- Covers the face of a pressure gauge on a tool that gets dropped among shackles; the dial must stay readable.
- Sits in a recess 71 mm across, under a screwed ring with a 61 mm opening.
- Rests on a rubber ring, 64.5 to 70.5 mm across, on a cup with a 66 mm mouth.
- The gauge's top lies 1.8 mm below the pane's underside and may not be pressed.
- Sun, rain, −20 to +60 °C.
- A print on it gives the pressure that equals the rated pull.
- 600 a year, plus spares.

Glass would shatter when a shackle hits it, so I choose clear polycarbonate, which bends and stays whole. Bare polycarbonate yellows and turns brittle after years in the sun, so the sheet must be a grade with UV protection on both faces. A plain flat disc of 2 mm sheet is enough: the ring and the rubber hold it all round, and it can spring by 1.8 mm before it touches the gauge.

The diameter is 70.5 mm. That leaves 0.25 mm all round in the recess for the pane to grow in the sun, and still puts 4.75 mm of its edge under the ring's lip.

A disc without holes or steps can be cut from sheet on a steel-rule die, which costs little, so spares are cheap as well. A moulded pane would need a tool for a shape that the sheet already has. How hard a blow it stands is to be tested.

The model, in OpenSCAD:

```openscad
// Guard pane.

$fn = 96;

pane_d = 70.5;
pane_t = 2;  // its legend, 29 MPa = 100 kN, is print

cylinder(d = pane_d, h = pane_t);
```
